A small welded aluminium hull needs a watertight wall between its battery bay and its stern bay. Two are needed a year.

Heights are from the deck's top face, sideways positions from the hull's centreline, positive to port.
- The deck's underside is at -2 and the bottom's inner face at -157.6. The sides' inner faces are 264.8 apart.
- The sides are 2 thick. Each has four slots, 3.2 wide and 8.8 high, centred at -15, -50, -85 and -120.
- An M16 cable gland passes at (50, -40), an M12 gland at (15, -40) and an M12 air vent at (-20, -30).
- A light electronics shelf is welded to the aft face.
- A skeg under the hull crosses this station. Ashore it pushes up with about 100 N.
- Either bay may flood to deck height. Fresh and salt water.

Flooded to the deck, the wall holds back 0.155 m of water. That is 1.5 kPa at its foot and about 31 N in all, so thin sheet is enough. I use 2 mm 5052, the same thickness as the sides it is welded to, and laser-cut it because the outline and holes then come in one step without tooling.

The plate is 264.6 wide and 155.5 high, which leaves about 0.1 at the sides and the bottom for fitting before the seams are welded. Four tabs a side, 8 high, enter the slots and reach about 2 mm, through the side's thickness. They set the wall's place and height without a jig and are plug welded from outside.

The gland and vent holes are 0.2 over thread size: 16.2 and twice 12.2. They sit high in the wall, so a little bilge water stays below them. The lower edge is straight and unbroken over the skeg, and carries its push into the wall.

The part in FreeCAD (millimetres):

```python
"""Aft bulkhead, lying flat: x runs to port, y up from the deck's top face, z forward from the wall's aft face."""

import FreeCAD as App
import Part
from FreeCAD import Vector
from math import sqrt

SKIN = 2
WELD_GAP = 0.2
HALF_BEAM, WIDEST_Y, SIDE_R = 150, 300, 1720
DEPTH, KEEL_Y, KEEL_R = 180, 230, 2230  # flat bottom with one arc of rocker
AFT_BULKHEAD_Y = 530
TAB_H = 8
TAB_ZS = (-15, -50, -85, -120)
BULKHEAD_VENT = (-20, -30)  # its membrane passes air but no water
BULKHEAD_GLANDS = {16: (50, -40), 12: (15, -40)}
PANEL_PLAY = 0.2


def half_beam(y, inset=0):
    return sqrt((SIDE_R - inset) ** 2 - (y - WIDEST_Y) ** 2) + HALF_BEAM - SIDE_R


def keel(y, inset=0):
    return KEEL_R - DEPTH - sqrt((KEEL_R - inset) ** 2 - (y - KEEL_Y) ** 2)


y = AFT_BULKHEAD_Y
holes = [*BULKHEAD_GLANDS.items(), (12, BULKHEAD_VENT)]

faces = (y - SKIN / 2, y + SKIN / 2)
width = 2 * min(half_beam(f, SKIN) for f in faces) - WELD_GAP
low = max(keel(f, SKIN) for f in faces) + WELD_GAP / 2
wall = Part.makeBox(width, -SKIN - low, SKIN, Vector(-width / 2, low, 0))

tab_width = 2 * min(half_beam(f) for f in faces)
tabs = [Part.makeBox(tab_width, TAB_H, SKIN, Vector(-tab_width / 2, z - TAB_H / 2, 0)) for z in TAB_ZS]
wall = wall.multiFuse(tabs).removeSplitter()

for d, at in holes:
    wall = wall.cut(Part.makeCylinder((d + PANEL_PLAY) / 2, SKIN + 2, Vector(*at, -1)))

result = wall
Part.show(result)
```
